A rover's suspension arm swings on a 30 mm axle through the body's side plate. This part holds the axle's two bearings. Distances run inward from the plate's outer face.

- Side plate: 8 mm thick, 52 mm bore, six M4 threads on a 64 mm circle. Screws go in from inside the body.
- Bearings: two of 30 x 42 x 7 mm, 2.9 kN static each. The axle's shoulder is at 0 and a shim's face at 43 mm; the bearings' outer faces lie on these two planes.
- A stop pin near the plate leaves a clear circle of 100 mm diameter.
- Worst load: 370 N upward, 150 mm outside the plate, together with 1,370 N level at 62 mm inward.
- Motion: ±20°, slow, in dust.
- Four a year.

The two planes put the bearings' middles 36 mm apart. At the inner one the upward load gives 370 x 153.5 / 36 = 1.58 kN, and the level load 1,370 x 58.5 / 36 = 2.23 kN. Together that is 2.7 kN against 2.9, so I use the whole 43 mm and give none of the span away.

Everything that matters is round and concentric, so the part is turned from 6061 bar. Each end has a 7 mm deep seat, bored 0.02 mm under the bearing's 42 mm. The bore between is 3 mm smaller and leaves a 1.5 mm shoulder for each outer ring.

The 52 mm barrel continues through the plate as a pilot, which carries the side load in the bore instead of on the screws. A 76 x 6 mm flange lies on the plate's inner face, with six clearance holes for M4. Its screws keep the housing from tipping. About the plate's middle the loads give 370 x 154 = 57 N m and 1,370 x 58 = 79 N m, together 98 N m, which puts at most 4 x 98 / (6 x 0.064) = 1.0 kN on a screw. An M4 tightened to 2.5 N m clamps with about 3 kN.

The housing itself keeps no dust out, and the outer bearing lies flush with the plate's outer face. Open bearings would take the dust into their races, so I call for both with rubber seals on both sides (6806-2RS), in the same 30 x 42 x 7 mm.

The model, in build123d:

```python
"""Pivot housing. z = 0 lies on the side plate's inner face and z points out of the body, so the plate's outer face is z = 8."""

from math import cos, radians, sin
from build123d import *

CLEAR = {2: 2.4, 2.5: 2.9, 3: 3.4, 4: 4.5, 5: 5.5, 6: 6.6}
LEAD_IN = 0.4
SLIP = 0.04  # off a pilot's diameter
BEARING_PRESS = {16: 0.01, 28: 0.01, 30: 0.01, 42: 0.02}  # off the seat of a bearing's outer ring: M7, and N7 for the 42 mm seats here
WALL_T = 8
PIVOT_D, PIVOT_L, PIVOT_FLANGE_D, PIVOT_PCD = 52, 43, 76, 64
X, Y, Z = Vector(1, 0, 0), Vector(0, 1, 0), Vector(0, 0, 1)
DOWN = (Align.CENTER, Align.CENTER, Align.MAX)


def at(x=0.0, y=0.0, z=0.0, up=Z, along=None):
    """A place whose own z points `up`, and whose own x lies `along`."""
    return Location(Plane((x, y, z), x_dir=along or (Y if abs(up.X) > 0.9 else X), z_dir=up))


def polar(r, angle):
    return r * cos(radians(angle)), r * sin(radians(angle))


def ring_of(pcd, count, z=0.0, up=Z, start=0.0):
    return [at(*polar(pcd / 2, start + 360 * k / count), z, up) for k in range(count)]


def drill(places, d, depth):
    with Locations(*places):
        Cylinder(d / 2, depth, align=DOWN, mode=Mode.SUBTRACT)


def half_section(*corners, lead_in=LEAD_IN):
    """The half section of a round piece through (diameter, z) corners, counter-clockwise; its square outer corners get a lead-in."""
    points, outline = [Vector(d / 2, z) for d, z in corners], []
    for before, p, after in zip(points[-1:] + points, points, points[1:] + points[:1]):
        a, b = p - before, after - p
        if lead_in and p.X > 0 and a.normalized().cross(b.normalized()).Z > 0.99 and min(a.length, b.length) > 2.2 * lead_in:
            outline += [p - a.normalized() * lead_in, p + b.normalized() * lead_in]
        else:
            outline.append(p)
    with BuildSketch(Plane.XZ) as section:
        Polygon(*outline, align=None)
    return section.sketch


BEARING_6806 = (30, 42, 7)  # 6806-2RS: its own rubber seals keep the dust out


def bearing_seat(bearing):
    return bearing[1] - BEARING_PRESS[bearing[1]]


seat, b, out, far = bearing_seat(BEARING_6806), BEARING_6806[2], WALL_T, WALL_T - PIVOT_L
with BuildPart() as housing:
    revolve(half_section((seat, far), (PIVOT_D, far), (PIVOT_D, -6), (PIVOT_FLANGE_D, -6), (PIVOT_FLANGE_D, 0), (PIVOT_D - SLIP, 0), (PIVOT_D - SLIP, out), (seat, out), (seat, out - b), (seat - 3, out - b),
                         (seat - 3, far + b), (seat, far + b)), Axis.Z)
    drill(ring_of(PIVOT_PCD, 6), CLEAR[4], 6)

result = housing.part
```
